In a small robot's suspension a coil spring stands round an upright steel rod, and its upper end must be held. Heights count from the rod's top.

- The rod is 12 mm thick, with an M8 thread 28 deep in its top and a 0.5 chamfer round its end.
- The spring is 26 mm outside and 21 inside. In service its upper end is level with the rod's top.
- It pushes up with 90 N at ride height and 136 N at full bump.
- Before it is loaded, and with the wheel hanging at full droop, the spring stands 23 mm above the rod. A fitter must be able to pull it down with a hand tool, without a press.
- The spring must not rub on the rod. Its lower seat swings with the wheel, 5.2 mm forward at full bump, and leaves it 1.5 of play all round.
- Above the rod lies a sheet cover, 33.5 mm up. A deck lies 11.5 mm up, but ends 33 mm to the side of the rod's axis.
- Each robot has two; 120 a year.

The fitter needs the holding screw to do the pressing. An M8 x 30 through a 4 mm flange reaches 26 below it, so it bites 3 mm into the rod while the spring is still free, and then draws it down. With a button head, flange and screw rise 8.4 above the rod, well under the cover's 33.5.

The flange is 26 across and covers the whole end coil. Below it a 20.4 mm spigot, 6 long, stands inside the spring with 0.3 all round and keeps its upper end off the rod. Its 12.1 bore slips over the rod in the last 6 mm of travel and centres everything. The flange then lands on the rod's end face round a 9 mm screw hole, so tightening the screw doesn't change the spring's length. But the rod's chamfer leaves a ring of only 9 to 11 mm there, 31 mm². An M8's usual 25 N m, about 16 kN, would press it with 500 MPa, and 6061-T6 yields at 275. So the screw gets 8 N m, which makes 5 kN and 160 MPa, and medium threadlocker.

The spigot can't help the spring's lower end. At full bump the seat there has swung 5.2 forward, and the spring has only 4.5 to the rod, so its lower coils touch. Before the parts are made, the rod must be turned down to 10 mm from 35 to 105 below its top. That gives 5.5. A spring that sits forward in its seat would still come 5.2 + 1.5 = 6.7 forward and touch, so the fitter pushes its foot to the back of the seat before the screw draws it down. Then it comes 3.7 forward at full bump. At full droop the seat swings 2.4 back and the foot stands 3.9 back, which leaves 1.6 for the spring's slight bow.

At 136 N, and with the screw held to 8 N m, aluminium is ample. All faces are round, so I turn it from bar, with a chamfer at the spigot's mouth.

CAD program (OpenSCAD, mm):

```openscad
// Spring cap. With the wheel at full droop its screw bites before the spring is touched, and then draws it down. The deck carries no spring.

$fn = 96;

CLEAR_8 = 9;  // M8 clearance hole, ISO 273
LEAD_IN = 0.5;
ROD_D = 12;
SPRING_D = 26;
SPRING_CAP_T = 4;
SPRING_SPIGOT = [20.4, 6];  // diameter, depth

d = SPRING_SPIGOT[0];
deep = SPRING_SPIGOT[1];
bore_r = (ROD_D + 0.1) / 2;

rotate_extrude()
    polygon([
        // screw hole and rod socket
        [CLEAR_8 / 2, SPRING_CAP_T],
        [CLEAR_8 / 2, 0],
        [bore_r, 0],
        [bore_r, -deep + LEAD_IN],
        [bore_r + LEAD_IN, -deep],
        // spigot
        [d / 2 - LEAD_IN, -deep],
        [d / 2, -deep + LEAD_IN],
        [d / 2, 0],
        // cap
        [SPRING_D / 2, 0],
        [SPRING_D / 2, SPRING_CAP_T]
    ]);
```
